- Turns the propeller shaft of a toy quadcopter at a fifth of the motor's speed.
- Datum: the upper side of the clip that carries the gear, on the shaft's axis.
- Shaft: 1.5 mm, with a flat 0.5 mm from the axis that runs up to 3.4 mm.
- Above: a bush flange 3.6 mm across, its face at 3.6 mm. The rotor needs 0.2 mm of end play there.
- Pinion: acetal, 9 teeth, module 0.4, 20 degrees, shift +0.4, tip 4.6 mm, root 2.76 mm. Centre distance 10.8 mm, height -0.4 to 2.2 mm.
- The motor's face hangs at 2.4 mm, from 7.3 mm off the axis outwards. The motor's support comes within 10.1 mm of the axis. On the side away from the motor the arm's wall, thickened behind a screw, comes within 9.76 mm.
- 4.2 mN m at peak, 8,800 rpm, damp and dust.
- It must slide off for replacement. 800,000 a year.

Nine teeth on the pinion and 5 to 1 give 45 teeth. With the profile shifted in by 0.4 modules the tip diameter is 18.5 mm, which passes the motor's support by 0.9 mm and the arm's wall by 0.5 mm.

The gear is PA12, which is tough enough for a propeller that stops dead against a wall, and runs well on acetal. PA6 would do both too, but damp swells it. Soaked through, it grows by about 2%, or 0.18 mm at the pitch radius of 9 mm, and that closes the mesh by 2 x 0.18 mm x tan 20° = 0.13 mm. The teeth have 0.1 mm of backlash, so a PA6 gear can bind. PA12 grows by less than 0.5%, which takes about 0.03 mm of the backlash and leaves 0.07 mm. The running load is only 4.2 mN m/9 mm = 0.47 N, so the teeth are 1.8 mm wide. They pass 0.6 mm under the motor as drawn, and 0.4 mm in flight, when the propeller lifts the rotor through its end play.

Behind the rim the web is 0.9 mm thick with five 3.2 mm holes, which saves mass.

The hub is 3.4 mm tall. It reaches the top of the shaft's flat and stops 0.2 mm short of the bush, which gives the end play there. The D-shaped bore is 1.54 mm, a sliding fit, with its flat 0.52 mm from the axis. A chamfer at the top leads it onto the shaft, and it comes off again without a press.

The part in FreeCAD (millimetres):

```python
"""Rotor gear, of PA12, which hardly swells in damp. It slides onto the shaft's flat, and comes off again for a change of gear or motor."""

import math
import FreeCAD as App
import Part
from FreeCAD import Vector

DRAFT = math.tan(math.radians(1.0))
TUBE_LOW = 12.3
MODULE = 0.4
GEAR_TEETH = 45
PROFILE_SHIFT = 0.4
BACKLASH = 0.1
GEAR_DEDENDUM = 1.3
GEAR_LOW, GEAR_W, GEAR_HUB_D, GEAR_RIM_R, GEAR_WEB, GEAR_HOLE_D = 8.2, 1.8, 3.8, 7.3, 0.9, 3.2
BUSH_FLANGE = 0.5
ROTOR_PLAY = 0.2  # at each bush
GEAR_TOP = TUBE_LOW - BUSH_FLANGE - ROTOR_PLAY
SHAFT_D = 1.5
SHAFT_FLAT = 0.5
SHAFT_PLAY = 0.04


def post(x, y, d, root, tip, draft):
    """A boss or cored hole that has its diameter at the tip and widens toward the root."""
    height = abs(tip - root)
    return Part.makeCone(d / 2 + height * draft, d / 2, height, Vector(x, y, root), Vector(0, 0, tip - root))


def pin(x, y, d, z0, z1):
    return Part.makeCylinder(d / 2, z1 - z0, Vector(x, y, z0))


def lead_in(x, y, d, mouth, depth):
    """A 45 degree chamfer at the mouth of a hole."""
    return post(x, y, d, mouth, mouth + depth, 1)


def toothed(teeth, shift, addendum, dedendum):
    """An involute outline, 20 degrees, with a tooth on +x."""
    pitch, angle = MODULE * teeth / 2, math.radians(20)
    base, tip, root = pitch * math.cos(angle), pitch + MODULE * (addendum + shift), pitch - MODULE * (dedendum - shift)
    half = (MODULE * (math.pi / 2 + 2 * shift * math.tan(angle)) - BACKLASH / 2) / (2 * pitch) + math.tan(angle) - angle
    start, edges = max(base, root), []
    flank = [(r, half - math.tan(math.acos(base / r)) + math.acos(base / r)) for r in (start, (start + tip) / 2, tip)]
    foot_angle, step = flank[0][1], 2 * math.pi / teeth
    for k in range(teeth):
        def at(r, a):
            return Vector(r * math.cos(a + k * step), r * math.sin(a + k * step), 0)
        edges += [
            Part.Arc(*[at(r, -a) for r, a in flank]).toShape(),
            Part.LineSegment(at(tip, -flank[2][1]), at(tip, flank[2][1])).toShape(),
            Part.Arc(*[at(r, a) for r, a in flank[::-1]]).toShape(),
            Part.Arc(at(start, foot_angle), at(min(root, start - 0.04), step / 2), at(start, step - foot_angle)).toShape(),
        ]
    return Part.Face(Part.Wire(edges))


height, bore = GEAR_TOP - GEAR_LOW, SHAFT_D + SHAFT_PLAY

gear = toothed(GEAR_TEETH, -PROFILE_SHIFT, 1.0, GEAR_DEDENDUM).extrude(Vector(0, 0, GEAR_W))
gear = gear.cut(post(0, 0, 2 * GEAR_RIM_R, GEAR_W, GEAR_WEB, DRAFT))
gear = gear.fuse(post(0, 0, GEAR_HUB_D, 0, height, DRAFT)).removeSplitter()
hub_edge = max(gear.Edges, key=lambda e: e.CenterOfMass.z)
gear = gear.makeChamfer(0.4, [hub_edge])

hole_circle_r = (GEAR_RIM_R + GEAR_HUB_D / 2) / 2
for k in range(5):
    a = 2 * math.pi * k / 5
    gear = gear.cut(pin(hole_circle_r * math.cos(a), hole_circle_r * math.sin(a), GEAR_HOLE_D, 0, GEAR_W))

flat = Part.makeBox(bore, 2 * bore, height, Vector(SHAFT_FLAT + SHAFT_PLAY / 2, -bore, 0))
gear = gear.cut(pin(0, 0, bore, 0, height).cut(flat))
gear = gear.cut(lead_in(0, 0, bore, height, -0.3))

result = gear.removeSplitter()
Part.show(result)
```
